Inside a narrow armoured tower, a belt drive is tensioned by pushing its motor plate down with M6 screws against a belt pull of 1.8 kN, and this piece is the abutment for those screws. It is fixed to two posts with M8 threads 99.5 mm either side of the middle, between end walls 112 mm either side, and the screws must be turned from above through an opening that reaches 87 mm to each side, while a pulley hub blocks the middle. The adjustment is made once, at assembly, in a dry, closed space, on 60 units a year.

One screw in the middle would be simplest, but the pulley hub is in its way. It would also bend the bar with 90 Nm. Two screws, 70 mm either side, lie within the opening and near the posts. Each pushes with 0.9 kN only 29.5 mm from its bolt, which makes 27 Nm.

The bar is 25 mm high and 12 mm thick. Where an M6 thread passes through its height, half the thickness is left, and the stress is 27 Nm / 625 mm³, or about 43 MPa. That is low for 6061-T6.

At 223 mm long it clears each end wall by 0.5 mm. It is flat bar sawn to length; a jig places two 9 mm holes for the M8 bolts and the two M6 threads. The threads run through all 25 mm, so the aluminium needs no inserts.

The model, in CadQuery:

```python
"""Tilt jack bar. Bridges two posts above the motor plate; two screws beside the belt press the plate down. Here Y is up, and the face at z = 12 lies on the posts."""

import cadquery as cq

CLEAR = {3: 3.4, 4: 4.5, 5: 5.5, 6: 6.6, 8: 9, 10: 11, 12: 13}
BOTH = (-1, 1)
ARMOUR = 6
POST_W = 25
MOTOR_PLATE_T = 12
MOTOR_PLATE_RIM = 12
JACK_H = 25
TILT_JACK_Y = 70
TOWER_D = 236
TOWER_HALF_Y = TOWER_D / 2 - ARMOUR
TOWER_LINE_Y = TOWER_HALF_Y - POST_W / 2

half = TOWER_LINE_Y

bar = (
    cq.Workplane("XY")
    .box(2 * (half + MOTOR_PLATE_RIM), JACK_H, MOTOR_PLATE_T, centered=(True, True, False))
    .faces(">Z")
    .workplane(origin=(0, 0, 0))
    .pushPoints([(s * half, 0) for s in BOTH])
    .hole(CLEAR[8])
    .faces(">Y")
    .workplane(origin=(0, 0, MOTOR_PLATE_T / 2))
    .pushPoints([(s * TILT_JACK_Y, 0) for s in BOTH])
    .hole(6)
)

result = bar
```
